- Low-friction entry for a finger cord into a nylon tube on the back of a glove.
- Datum: the tube's rear face, on the tube's axis.
- Seat: 4.8 mm bore, 7 mm deep, ending at a shoulder with a 2.8 mm hole.
- Cord: 2 mm braided polyethylene, up to 25 N, sliding about 50 mm at each grip.
- The cord comes in about 5° off the axis with the hand open, and up to about 45° off it in a fist.
- Nothing may stand out from the rear face.
- Chalk, dust and sweat.
- 80 a year.

At 45° the cord presses on the mouth with 2 x 25 x sin 22.5° = 19 N while it slides, so the mouth decides the part. PTFE keeps the friction low without oil, which would collect chalk.

The mouth is belled by two cones, 60° and then 120° wide, opening to 4.3 mm at the face. Their sides lie at 30° and 60° to the axis, so the cord bends in steps and not over one sharp corner. The bore is drilled 2.4 mm and stays inside the shoulder's 2.8 mm hole. The press fit closes it by 0.1 to 0.2 mm, which still leaves 0.2 to 0.3 mm for the cord.

Outside it is 4.9 mm, a 0.1 mm press fit, with a 0.3 mm chamfer to start it. At 7 mm long it rests on the shoulder and ends flush with the rear face. In a fist the cord's turn at the mouth pushes it home. At 80 a year it is turned and drilled from bar, then faced and belled at the parted end.

CAD program (build123d, mm):

```python
"""Tube liner."""

import math
from build123d import *

LEAD_IN = 0.3  # chamfer of bushes and bores
BUSH_D = 4.9
BUSH_L = 7
BUSH_BORE = 2.4
BUSH_BELL = ((3.3, 60), (4.3, 120))  # (across, angle): two cones ease its mouth for the fanned cords
UP = (Align.CENTER, Align.CENTER, Align.MIN)


def bell_depth(across, angle):
    """How deep the point of a cone lies that is so wide at the bush's face."""
    return across / 2 / math.tan(math.radians(angle / 2))


with BuildPart() as bush:
    Cylinder(BUSH_D / 2, BUSH_L, align=UP)
    chamfer(bush.edges().filter_by(GeomType.CIRCLE).sort_by(Axis.Z)[-1], LEAD_IN)
    with Locations((0, 0, BUSH_L)):
        CounterSinkHole(BUSH_BORE / 2, BUSH_BORE / 2 + LEAD_IN, counter_sink_angle=BUSH_BELL[1][1])
    for wide, angle in BUSH_BELL:
        Cone(wide / 2, 0, bell_depth(wide, angle), align=UP, mode=Mode.SUBTRACT)

result = bush.part
```
